Job: take the drive from a servo's motor pinion and pass it, slowed 5.2 times, to the next wheel. All heights in mm from the fixed boss on which the gear rests.
- Turns freely on a fixed steel pin, Ø1.
- Driven by a 9-tooth PA6 pinion: module 0.2, shift +0.6, tip Ø2.4, heights −0.15 to 2.4, 5.6 centres.
- Drives a 38-tooth wheel at 3.8 : 1: module 0.25, tip Ø9.72, heights 1.2 to 2.3, 6.0 centres on the pin's other side.
- Another gear on the same pin rests on top, at height 2.7.
- The chamber is 10.2 wide, centred on the pin.
- 3,300 rpm; 4.1 mN m stalled at 4.8 V, a quarter more at 6 V.
- Greased; damp air at times, and the mesh mustn't bind.
- 200,000 a year; low cost.

With 9 teeth driving, a 5.2 : 1 ratio gives 47 teeth, 9.62 mm over the tips. The next stage's 3.8 : 1 gives a 10-tooth pinion on top. Both rings of teeth are one PA6 moulding, so no joint has to carry torque.

PA6 on PA6 is a like pair, which is acceptable here because the load is light and the teeth are greased. Damp air swells both gears, so this mesh has 0.06 mm of backlash and 0.07 mm of tip clearance.

The wheel is only 0.8 mm thick. The pinion continues to 2.7 mm and carries the gear above, so no spacer is needed.

The bore is 1.04 mm on the 1 mm pin, with 0.57 mm of wall under the pinion's roots. Three gates on the underside break off in wells 0.15 mm deep, so their scars stay below the face.

CAD program (FreeCAD, mm):

```python
"""First gear."""

import FreeCAD as App
import Part
from FreeCAD import Vector
from math import acos, cos, pi, radians, sin, tan

GEAR_SEAM = 16
LEAD_IN, SMALL_CHAMFER = 0.3, 0.2
PRESSURE_ANGLE, TIP_CLEARANCE = 20, 0.2  # the clearance in modules


class Stage:
    def __init__(self, module, pinion, wheel, centres, face, shift, pinion_d, wheel_d, backlash, clearance=TIP_CLEARANCE):
        self.module = module
        self.pinion = pinion
        self.wheel = wheel
        self.centres = centres
        self.face = face
        self.shift = shift
        self.pinion_d = pinion_d
        self.wheel_d = wheel_d
        self.backlash = backlash
        self.clearance = clearance


STAGE_1 = Stage(0.2, 9, 47, 5.6, 0.8, 0.6, 2.4, 9.62, 0.06, clearance=0.35)  # with room for its two PA6 gears to swell in damp air
STAGE_2 = Stage(0.25, 10, 38, 6, 1.1, 0.65, 3.26, 9.72, 0.03)
GATES, GATE_CIRCLE_D, GATE_WELL_D, GATE_WELL_DEPTH = 3, 6.7, 1.0, 0.15  # wells that keep the gate scars below a wheel's underside
RUNNING_PLAY = 0.04
END_PLAY, WHEEL_GAP = 0.2, 0.4
FIRST_Z = GEAR_SEAM + END_PLAY
SECOND_Z = FIRST_Z + STAGE_1.face + WHEEL_GAP
THIRD_Z = SECOND_Z + STAGE_2.face + WHEEL_GAP
PIN_D = 1


def lead_in(d, z, way, size=LEAD_IN):
    """The cone that chamfers a hole of diameter d at its mouth z; way is +1 if the hole runs up from there."""
    return Part.makeCone(d / 2 + size, d / 2, size, Vector(0, 0, z), Vector(0, 0, way))


def involute(angle):
    return tan(angle) - angle


def base_radius(stage, teeth):
    return stage.module * teeth / 2 * cos(radians(PRESSURE_ANGLE))


def root_radius(stage, mate_d):
    return stage.centres - mate_d / 2 - stage.clearance * stage.module


def pinion_spread(stage):
    """Half the angle that a pinion's tooth covers on its base circle."""
    angle = radians(PRESSURE_ANGLE)
    return (pi / 2 + 2 * stage.shift * tan(angle)) / stage.pinion + involute(angle)


def wheel_spread(stage):
    """The same for the wheel: what the pinion's teeth and the backlash leave at the working centres."""
    teeth = stage.pinion + stage.wheel
    working = acos(base_radius(stage, teeth) / stage.centres)
    return (pi + teeth * (involute(working) - stage.backlash / (2 * stage.centres)) - stage.pinion * pinion_spread(stage)) / stage.wheel


def gear_outline(teeth, base_r, spread, tip_r, root_r):
    """Involute teeth; each root is one arc, tangent to both flanks. One tooth points along +X."""
    step = 2 * pi / teeth

    def roll(r):
        return acos(min(base_r / r, 1))

    def half(r):
        return spread - involute(roll(r))

    def bottom(r):
        """How deep the arc reaches that leaves the flanks at radius r."""
        gap = step / 2 - half(r)
        return r * (cos(gap) - sin(gap) * tan(pi / 4 - (gap + roll(r)) / 2))

    def at(r, a):
        return Vector(r * cos(a), r * sin(a), 0)

    def spline(points):
        curve = Part.BSplineCurve()
        curve.interpolate(points)
        return curve.toShape()

    foot_r, above = root_r, tip_r
    while above - foot_r > 1e-7:
        middle = (foot_r + above) / 2
        foot_r, above = (middle, above) if bottom(middle) < root_r else (foot_r, middle)
    flank = [foot_r + (tip_r - foot_r) * (k / 6) ** 1.5 for k in range(7)]
    edges = []
    for k in range(teeth):
        a = k * step
        edges.append(spline([at(r, a - half(r)) for r in flank]))
        edges.append(Part.Arc(at(tip_r, a - half(tip_r)), at(tip_r, a), at(tip_r, a + half(tip_r))).toShape())
        edges.append(spline([at(r, a + half(r)) for r in reversed(flank)]))
        edges.append(Part.Arc(at(foot_r, a + half(foot_r)), at(root_r, a + step / 2), at(foot_r, a + step - half(foot_r))).toShape())
    return Part.Face(Part.Wire(edges))


def pinion_outline(stage):
    return gear_outline(stage.pinion, base_radius(stage, stage.pinion), pinion_spread(stage), stage.pinion_d / 2, root_radius(stage, stage.wheel_d))


def wheel_outline(stage):
    return gear_outline(stage.wheel, base_radius(stage, stage.wheel), wheel_spread(stage), stage.wheel_d / 2, root_radius(stage, stage.pinion_d))


def gate_wells():
    """The dimples in a wheel's underside in which its gates tear off."""
    well = Part.makeCone(GATE_WELL_D / 2, GATE_WELL_D / 2 - GATE_WELL_DEPTH, GATE_WELL_DEPTH, Vector(GATE_CIRCLE_D / 2, 0, 0))
    return [well.rotated(Vector(0, 0, 0), Vector(0, 0, 1), k * 360 / GATES) for k in range(GATES)]


def end_chamfer(r, z, size):
    """The ring that chamfers the top end, at z, of teeth that reach radius r."""
    corners = [Vector(r - 2 * size, 0, z + size), Vector(r + size, 0, z - 2 * size), Vector(r + size, 0, z + size)]
    profile = Part.Face(Part.makePolygon(corners + corners[:1]))
    return profile.revolve(Vector(0, 0, 0), Vector(0, 0, 1), 360)


driven = STAGE_1
driving = STAGE_2
height = THIRD_Z - FIRST_Z
shaft_d = PIN_D
pinion_turn = 180 / STAGE_2.pinion
mouth = LEAD_IN

face, bore = driven.face, shaft_d + RUNNING_PLAY
gear = wheel_outline(driven).extrude(Vector(0, 0, face))
for well in gate_wells():
    gear = gear.cut(well)
pinion = pinion_outline(driving).extrude(Vector(0, 0, height - face))
pinion = pinion.rotated(Vector(0, 0, 0), Vector(0, 0, 1), pinion_turn).translated(Vector(0, 0, face))
gear = gear.fuse(pinion).removeSplitter()
gear = gear.cut(end_chamfer(driving.pinion_d / 2, height, SMALL_CHAMFER))
gear = gear.cut(Part.makeCylinder(bore / 2, height))
gear = gear.cut(lead_in(bore, 0, 1, mouth))

result = gear
Part.show(result)
```
